To sense rain, a mower measures whether water joins two metal contacts on top of its console, and this is one of them. They sit at 14 mm centres, each in a 2.92 mm hole through an ASA boss 7 mm across and 7 mm deep, whose top stands about 1.4 mm above the console's outer face. A thin lead is joined to the contact below the boss. The contact must stay in place, let no water down its hole, and keep a clean surface through years of rain, sun and small sensing currents. At two per mower that makes 40,000 a year.

A headed pin does it all in one piece, helped by a little sealant: the head meets the rain, and the shank holds, seals and conducts. Stainless 304 keeps its surface in the wet, where a plated pin would corrode once its coating is worn.

The shank is 2.95 mm thick, 0.03 mm more than the hole, so it is pressed in to seal along the boss. It is 12 mm long and stands out 5 mm below, where the lead is joined. Its tip tapers to 2.4 mm, to find the hole.

The press is a light one: it widens the hole by 1.0%, which stretches the ASA round it with about 18 MPa. A 3 mm shank would widen it by 2.7% and stretch the ASA with about 48 MPa, as much as it yields at, so the boss might crack in time and let water in. A ring of neutral-cure silicone sealant goes under the head as the pin is pressed in. It stays flexible, sticks to both steel and ASA, and so keeps the pin in place and the hole dry where the hole comes out a little wide or the ASA creeps.

The head is 5.5 mm across and 1.2 mm high, with a rounded edge. It stops the pin at the right depth, and 8.5 mm remain between the two heads for the water to bridge. Cold heading from wire suits such a shape and number, with hardly any waste.

The model, in FreeCAD:

```python
"""Rain pin."""

import FreeCAD as App
import Part
from FreeCAD import Vector

# The shank is a light press in a 2.92 hole; sealant goes under the head
tip = Part.makeCone(1.2, 1.475, 0.5, Vector(0, 0, -12))
shank = Part.makeCylinder(1.475, 11.5, Vector(0, 0, -11.5))

head = Part.makeCylinder(2.75, 1.2)
head = head.makeFillet(0.5, [e for e in head.Edges if e.CenterOfMass.z > 1.1])

pin = shank.multiFuse([tip, head]).removeSplitter()

result = pin
Part.show(result)
```
